Background: a delivery robot watches each flank with a wide-angle camera behind a window in its side shell. This part holds the camera and frames the window.

Requirements, measured inward from the outer skin at the window's centre:

- Shell: 3 mm plastic, leaning inward about 5° toward the top and bowed fore and aft with a 3.5 m radius, symmetrical about the window.
- Window: 48 x 32 mm, corner radius 9 mm.
- Camera: mounting face upright, about 14 mm in. Its barrel is 14 mm across and stands 9 mm forward of that face. Two ears take 2.9 mm tapping screws, 18.5 mm fore and aft of the lens.
- At least 120° of free view.
- The same piece must serve both flanks.
- Nothing may stand proud of the skin.
- Rain on the outside; camera mass 35 g.
- 200 a year.

The camera wants an upright face and the shell leans, so the part is a wedge between them. Sintered PA12 follows the shell's curve directly and needs no tool for 200 pieces.

A plug of 47.2 x 31.2 mm fills the window with 0.4 mm along each side and 0.23 mm at the corners, and ends 0.5 mm below the skin. Behind it a 60 x 44 mm flange follows the shell's inner face, with 0.19 mm left for adhesive. That puts a 6 mm bonding rim round the window, which also closes the joint with the shell to rain. The bore alone doesn't keep rain out: a gap of 0.1 mm round the barrel leads water in to the camera's face. So that face gets a thin, unbroken bead of neutral-cure silicone round the barrel, about 3 mm clear of it to keep the lens clean, before the camera is screwed on. The screws press the bead to a film between the two flat faces. Whoever changes a camera scrapes the old silicone off and lays a new bead.

The barrel sits in a 14.2 mm bore. From just behind the lens's front the bore opens in a cone of about 37° a side. Because the lens lies so close to the skin, the rim cuts in only at about 65° from its axis, which gives 130° of view.

Two 2.3 mm pilot holes, 8 mm deep, take the camera's tapping screws. Everything is symmetrical fore and aft, so the piece fits the other flank when turned half round.

The part in CadQuery (millimetres):

```python
"""Camera bezel. For either flank; drawn on the left one.

Drawn in the robot's axes: x runs to its left from the middle, y aft from the rear axle, z up from the floor.
The window's centre lies at y = -148, z = 498, where the outer skin is at about x = 257; the camera's face is at x = 243.
"""

import math
import cadquery as cq

WALL = 3
BOND = 0.19
END_R, SIDE_R, WAIST_Y = 900, 3500, -148
UPPER = ((350, 267, -566, 228, 122, 90), (460, 260, -555, 224, 122, 89), (570, 250, -539, 219, 123, 88),
         (680, 238, -519, 213, 124, 87), (780, 226, -497, 207, 125, 86), (850, 216, -479, 202, 126, 85))
CAMERA_WINDOW = (48, 32, 9)
SIDE_CAMERA_Z = 498
LENS_D = 14
SIDE_CAMERA_X = 243
CAMERA_EAR = 18.5
LEFT = (1, 0, 0)
SIDES = (1, -1)


def tangents(a, ra, b, rb, r, side):
    """Where a corner of radius r touches the arcs about a and b from inside."""
    span, way = (b - a).Length, (b - a).normalized()
    run = ((ra - r) ** 2 - (rb - r) ** 2 + span ** 2) / (2 * span)
    centre = a + way * run + cq.Vector(-way.y, way.x) * (side * math.sqrt((ra - r) ** 2 - run ** 2))
    return a + (centre - a) * (ra / (ra - r)), b + (centre - b) * (rb / (rb - r))


def arcs(points, radii):
    """A closed wire of arcs that bulge to the right of the way they run."""
    edges = []
    for a, b, r in zip(points, points[1:], radii):
        way = (b - a).normalized()
        sagitta = r - math.sqrt(r ** 2 - ((b - a).Length / 2) ** 2)
        middle = (a + b) * 0.5 + cq.Vector(way.y, -way.x) * sagitta
        edges.append(cq.Edge.makeThreePointArc(a, middle, b))
    return cq.Wire.assembleEdges(edges)


def plan(w, nose, tail, front_r, rear_r, inset=0):
    """A level outline of the body: bowed nose, flanks and tail, and four round corners."""
    flank = cq.Vector(w - SIDE_R, WAIST_Y)
    a, b = tangents(cq.Vector(0, nose + END_R), END_R - inset, flank, SIDE_R - inset, front_r - inset, 1)
    d, c = tangents(cq.Vector(0, tail - END_R), END_R - inset, flank, SIDE_R - inset, rear_r - inset, -1)
    points = [a, b, c, d, *(cq.Vector(-p.x, p.y) for p in (d, c, b, a)), a]
    return arcs(points, [r - inset for r in (front_r, SIDE_R, rear_r, END_R, rear_r, SIDE_R, front_r, END_R)])


def leaning(rows, column):
    """Each row with the angle at which that column grows along the rows."""
    pairs = [(rows[max(k - 1, 0)], rows[min(k + 1, len(rows) - 1)]) for k in range(len(rows))]
    return [(row, math.atan2(b[column] - a[column], b[0] - a[0])) for row, (a, b) in zip(rows, pairs)]


def body(rows, inset=0):
    """The solid through level outlines, or the one that lies inset under its surface."""
    return cq.Solid.makeLoft([
        plan(*row[1:], inset * math.cos(lean)).moved(cq.Location(cq.Vector(0, 0, row[0] + inset * math.sin(lean))))
        for row, lean in leaning(rows, 1)])


def rounded(width, height, r):
    return cq.Sketch().rect(width, height).vertices().fillet(r)


def camera_plane(offset=0):
    return cq.Workplane("YZ", origin=(SIDE_CAMERA_X + offset, WAIST_Y, SIDE_CAMERA_Z))


flange = (
    camera_plane(6)
    .placeSketch(rounded(*[v + 12 for v in CAMERA_WINDOW[:2]], 12))
    .extrude(30)
    .intersect(cq.Workplane(obj=body(UPPER, WALL + BOND)))
)
plug = (
    camera_plane()
    .placeSketch(rounded(*[v - 0.8 for v in CAMERA_WINDOW]))
    .extrude(40)
    .intersect(cq.Workplane(obj=body(UPPER, 0.5)))
)

# a bead of silicone on the camera's face seals it from behind
lens = camera_plane().circle(LENS_D / 2 + 0.1).extrude(30)
cone = cq.Solid.makeCone(LENS_D / 2 + 0.1, LENS_D / 2 + 9, 12,
                         cq.Vector(SIDE_CAMERA_X + 8, WAIST_Y, SIDE_CAMERA_Z), cq.Vector(*LEFT))
ears = camera_plane().pushPoints([(s * CAMERA_EAR, 0) for s in SIDES]).circle(1.15).extrude(8)

bezel = flange.union(plug).cut(lens).cut(cq.Workplane(obj=cone)).cut(ears)

result = bezel
```
